The forefoot of a leg brace's wearer, or of a dummy foot, rests in a hard polypropylene shell and needs a soft layer between. With the ankle axis at the foot's middle as datum, the shell's floor is flat 78 mm below, from about 138 mm ahead to the toe edge at 221 to 228 mm. From 13 mm outside the middle the floor turns up on a radius of roughly 37 mm into the outer wall, whose inside is some 50 mm out at its rim; the inner wall's is 40 to 45 mm in. The ankle's 10 N m limit presses the forefoot down with some 56 N. In walking, the whole weight of a 75 kg wearer, some 740 N, comes onto the ball of the foot. The layer meets sweat and is only ever pressed. Ten a year, to suit each foot.

The ankle's 56 N over some thousands of square millimetres is only about 0.01 MPa. The wearer's 740 N counts for more: over the pad's 6500 mm² seen from above, or the 3500 mm² of its flat part alone, it is 0.1 to 0.2 MPa. A very soft foam would go flat under that, and open cells would soak up sweat. Softness and a close fit matter too, so I use 3 mm closed-cell EVA foam sheet of a firm insole grade, cut flat and then curled warm along its outer side.

The flat part lies on the shell's floor. From 13 mm outside the middle the pad curls up on a 37 mm radius and climbs nearly 30 mm up the outer wall, so the side of the foot also meets foam. On the inner side it stops 31 mm from the middle, still on the floor.

The front edge follows the toe edge and stays about 3 to 4 mm behind it on the flat, so the foam doesn't hang over. The rear edge slants from 146 mm ahead on the inside to 130 mm on the outside, as the ball of the foot does. All corners are rounded. Since it is only pressed, contact adhesive holds it, once the shell is scuffed and primed: bare polypropylene hardly takes glue.

CAD program (CadQuery, mm):

```python
"""Footbed."""

import math
import cadquery as cq

PAD_T = 3
PAD_Z, PAD_CURL_Y, PAD_R, PAD_CURL = -78, 13, 37, 80
PAD_PLAN = [(146, -31, 6), (130, 39, 4), (172, 49, 20), (208, 49, 6), (222, 40, 12), (224, 10, 40), (218, -31, 8)]


def outline(corners):
    points = [c[:2] for c in corners]
    sketch = cq.Sketch().polygon(points + points[:1])
    for x, y, r in corners:
        sketch = sketch.vertices(cq.selectors.NearestToPointSelector((x, y, 0))).fillet(r).reset()
    return sketch


def curl_point(angle):
    a = math.radians(angle)
    return (PAD_CURL_Y + PAD_R * math.sin(a), PAD_Z + PAD_R - PAD_R * math.cos(a))


def pad_underside():
    # a block below the foot, whose upper faces are the underside of the pad
    base_z = PAD_Z - 12
    end = curl_point(PAD_CURL)
    plan = cq.Workplane("XY").placeSketch(outline(PAD_PLAN)).extrude(-100)
    block = (
        cq.Workplane("YZ", origin=(90, 0, 0))
        .moveTo(-50, base_z)
        .lineTo(-50, PAD_Z)
        .lineTo(PAD_CURL_Y, PAD_Z)
        .threePointArc(curl_point(PAD_CURL / 2), end)
        .lineTo(end[0], base_z)
        .close()
        .extrude(140)
        .intersect(plan)
    )
    return block.faces().filter(lambda f: f.normalAt().z > 0.1)


under = pad_underside()
pad = cq.Workplane("XY")
for face in under.vals():
    pad = pad.union(cq.Workplane(obj=face.thicken(PAD_T)))

result = pad
```
